- Push button on the front of a household electricity meter. After half a turn clockwise it must refuse to be pressed, and a 1.2 mm seal wire must keep it there.
- Datum: the cover's underside around the button's 15.4 mm hole. The outer face there is 3.9 mm above.
- Switch stem on the axis: its top is 1.1 mm below the datum, with 0.25 mm of travel at 1.6 N. Tolerances must not hold it closed.
- A cup with a 17 mm bore lies behind. At radius 5.9 to 8.5 mm it has stops at 3 and 9 o'clock, set 1.2 mm above the centre line, with tops 2.1 mm below the datum. A ledge at 9 o'clock is 3.1 mm below.
- The wire leaves by a 1.8 mm tunnel at 3 o'clock, 1.9 mm above the datum.
- Sheltered outdoor use; mains-live electronics behind.
- 200,000 a year.

The button has to press, turn, lock and take a wire, and it stands in front of live electronics. Flame-retardant polycarbonate insulates, and moulding forms all these features in one piece.

- **Pressing:** a 15 mm body runs in the 15.4 mm hole. The 16.6 mm flange keeps it in. When its centre stem touches the switch, the flange is still 0.35 mm below the cover, so tolerances do not close the switch.
- **Locking:** a 2.4 x 1.8 mm lug reaches 1.55 mm below the flange. It meets the stops at each end of the half turn. At 9 o'clock its end is level with the ledge, but this holds one side only. Pressed in the middle, a button with a plain flange tips over the lug's inner edge until the flange, 0.55 mm above the 3 o'clock stop, lands on it. By then the centre stem's edge has sunk 0.55 x 7.7 / 14.4 = 0.29 mm, and the switch closes at 0.25 mm. So the flange has a foot on its underside, 1.5 mm wide at its end and 0.4 mm deep, that stands 0.15 mm over the 3 o'clock stop when locked. The stem's edge then sinks only 0.15 x 7.7 / 13.5 = 0.09 mm. If the button is turned while pressed in by 0.25 mm, the foot meets the stops 0.1 mm below their tops, so its sides slope at 45 degrees and lift it over them.
- **Sealing:** the face groove dives from 1.2 to 3.6 mm deep, down to the tunnel's level. There a 1.8 mm eye, opposite the lug, passes the wire.
- **Turning:** a pip stands 0.8 mm above the face for the finger.

The flange has a flat at the gate, which keeps the gate's scar off the cup.

The model, in build123d:

```python
"""Service button. Turned by its pip until the groove points to the right, it stands with its lug on the cup's ledge and its foot over a stop, and a wire through its eye and the cover's tunnel seals it.

Z = 0 is the flange's upper face, 0.35 mm below the cover's underside when the stem touches the switch; +Z points out of the meter.
It is drawn halfway through its turn, with the lug at 6 o'clock.
"""

from build123d import *

FRONT = 63
WALL = 2.5
DRAFT = 1
PLAY = 0.2
ROOF = FRONT - WALL
BUTTON_FLANGE = (16.6, 1.2)
BUTTON_D = 15
BUTTON_SEAT = 58.6
SERVICE_GROOVE = (13, 2.6)
SERVICE_PIP = (2.8, 0.8)
TUNNEL_D, TUNNEL_Z = 1.8, ROOF  # for the service button's seal wire
LOCK_LUG, LOCK_R, LOCK_Z, GATE_FLAT = (2.4, 1.8), 7.1, 55.5, 0.6
LOCK_FOOT, LOCK_FOOT_AT, LOCK_FOOT_H = (2.3, 1.6), (-1.95, 6.85), 0.4  # size at its root
BOARD_Z = 46.4
BOARD_T = 1.6
BOARD_TOP = BOARD_Z + BOARD_T
SWITCH_H = 9.5
BUTTON_FLOAT = 0.35
BUTTON_Z = BUTTON_SEAT - BUTTON_FLOAT


def pad(start, end, draft=0, plane=Plane.XY, mode=Mode.ADD):
    """Extrudes the sketch drawn in its loop, which runs once, from start to end; draft narrows it on the way."""
    with BuildSketch(plane.offset(start)) as sketch:
        yield
    faces = [face if end > start else -face for face in sketch.sketch.faces()]
    extrude(faces, abs(end - start), taper=draft, mode=mode)


def pocket(start, end, draft=0, plane=Plane.XY):
    return pad(start, end, draft, plane, Mode.SUBTRACT)


def discs(d, *places, mode=Mode.ADD):
    with Locations(*places or [(0, 0)]):
        Circle(d / 2, mode=mode)


def plates(size, *places, r=0, grow=0, mode=Mode.ADD):
    w, h = (s + 2 * grow for s in size)
    with Locations(*places or [(0, 0)]):
        RectangleRounded(w, h, r, mode=mode) if r else Rectangle(w, h, mode=mode)


def ovals(size, *places, grow=0, turn=0, mode=Mode.ADD):
    with Locations(*places or [(0, 0)]):
        SlotOverall(size[0] + 2 * grow, size[1] + 2 * grow, rotation=turn, mode=mode)


def shape(*corners, mode=Mode.ADD):
    """A polygon; a third number rounds that corner."""
    with BuildSketch() as sketch:
        Polygon(*[corner[:2] for corner in corners], align=None)
        for x, y, radius in (corner for corner in corners if len(corner) == 3):
            fillet(sketch.vertices().sort_by_distance((x, y, 0))[0], radius)
    add(sketch.sketch, mode=mode)


def make_scroll_button():
    top = FRONT - BUTTON_Z
    with BuildPart() as button:
        for _ in pad(0, top - 0.5, DRAFT):
            discs(BUTTON_D)
        for _ in pad(top - 0.5, top, 65):
            discs(BUTTON_D - PLAY)
        for _ in pad(0, -BUTTON_FLANGE[1]):
            discs(BUTTON_FLANGE[0])
            plates((2 * GATE_FLAT, BUTTON_D), (BUTTON_FLANGE[0] / 2, 0), mode=Mode.SUBTRACT)  # keeps the gate's scar off the cup
        for _ in pocket(-BUTTON_FLANGE[1], top - 1.8, DRAFT):
            discs(BUTTON_D - 3)
        for _ in pad(top - 1.8, BOARD_TOP + SWITCH_H - BUTTON_Z, DRAFT):
            discs(3)
    return button.part


def service_groove(grow, top):
    """Shallow at the pip, it dives to the eye at its other end."""
    shallow, deep = FRONT - BUTTON_Z - 1.2 - grow, TUNNEL_Z - BUTTON_Z - TUNNEL_D / 2 - PLAY - grow
    with BuildPart() as groove:
        for _ in pad(top, deep, DRAFT):
            plates((SERVICE_GROOVE[1] + 2 * grow, SERVICE_GROOVE[0])) if grow else ovals(SERVICE_GROOVE, turn=90)
        for _ in pocket(-BUTTON_D, BUTTON_D, plane=Plane.YZ):
            shape((-BUTTON_D, shallow), (0.5 - grow / 4, shallow, 4), (5 - grow / 4, deep), (-BUTTON_D, deep))
    return groove.part


def service_eye():
    with BuildPart() as eye:
        for _ in pad(-BUTTON_D / 2 - 1, 1.5 - SERVICE_GROOVE[0] / 2, DRAFT, Plane.XZ):
            discs(TUNNEL_D, (0, TUNNEL_Z - BUTTON_Z))
    return eye.part


top, (pip_d, pip_h) = FRONT - BUTTON_Z, SERVICE_PIP
with BuildPart() as button:
    add([make_scroll_button(), service_groove(1.2, top - 1)])
    add([service_groove(0, top), service_eye()], mode=Mode.SUBTRACT)
    for _ in pad(top - 1.2, top + pip_h, DRAFT):
        discs(pip_d, (0, -5.2))
    fillet(button.edges().group_by(Axis.Z)[-1], 0.5)
    for _ in pad(-BUTTON_FLANGE[1], LOCK_Z - BUTTON_Z):  # runs between the cup's stops, and onto its ledge
        plates(LOCK_LUG, (0, -LOCK_R))
    for _ in pad(-BUTTON_FLANGE[1], -BUTTON_FLANGE[1] - LOCK_FOOT_H, 45):  # stands over the 3 o'clock stop when locked; its slopes ride over the stops
        plates(LOCK_FOOT, LOCK_FOOT_AT)

result = button.part
```
